Deck hatches on a slab cart are 15 mm steel plates, 996 mm wide, that rest on two cross channels whose flange edges are 730 mm apart. Five of these parts stiffen each hatch from below, 175 mm apart, and run from channel to channel without touching the flanges. A timber may lie across the hatch at mid-span and puts 10 kN on each. Over the battery, live parts start 59 mm below the hatch plate. The hatch is lowered in by crane, so the parts must find their way between the flanges. The yearly need is 600.

Each rib works together with its 175 mm of hatch plate. The load bends them by 10 kN x 0.73 m / 4 = 1.8 kN m. A rib 50 mm high and 20 mm thick gives the pair a section modulus of about 21 cm3, so the lower edge sees 87 MPa. S235 carries that, and 9 mm remain to the live parts below.

The rib is 720 mm long, which leaves 5 mm at each flange. Over the last 80 mm its height falls from 50 to 15 mm. Bending is small there, and the slopes guide the hatch in as it comes down.

It is a flat laser-cut piece, welded under the hatch and painted with it. Nobody handles it in use, so its edges stay as cut.

The model, in build123d:

```python
"""Hatch rib."""

from build123d import *

PLATE, HEAVY = 15, 20  # plate thicknesses
CROSS_PITCH = 800
CROSS_W = 70
HATCH_RIB_L = CROSS_PITCH - CROSS_W - 10
HATCH_RIB_H = 50


def both_halves(right):
    """A symmetric outline from its right half."""
    return [*right, *[(-x, y) for x, y in reversed(right)]]


def plate(outline, thickness):
    """A flat piece, centred on its thickness."""
    with BuildPart() as part:
        with BuildSketch():
            Polygon(*outline, align=None)
        extrude(amount=thickness / 2, both=True)
    return part.part


half = HATCH_RIB_L / 2

result = plate(both_halves([(half - 80, -HATCH_RIB_H), (half, -PLATE), (half, 0)]), HEAVY)
```
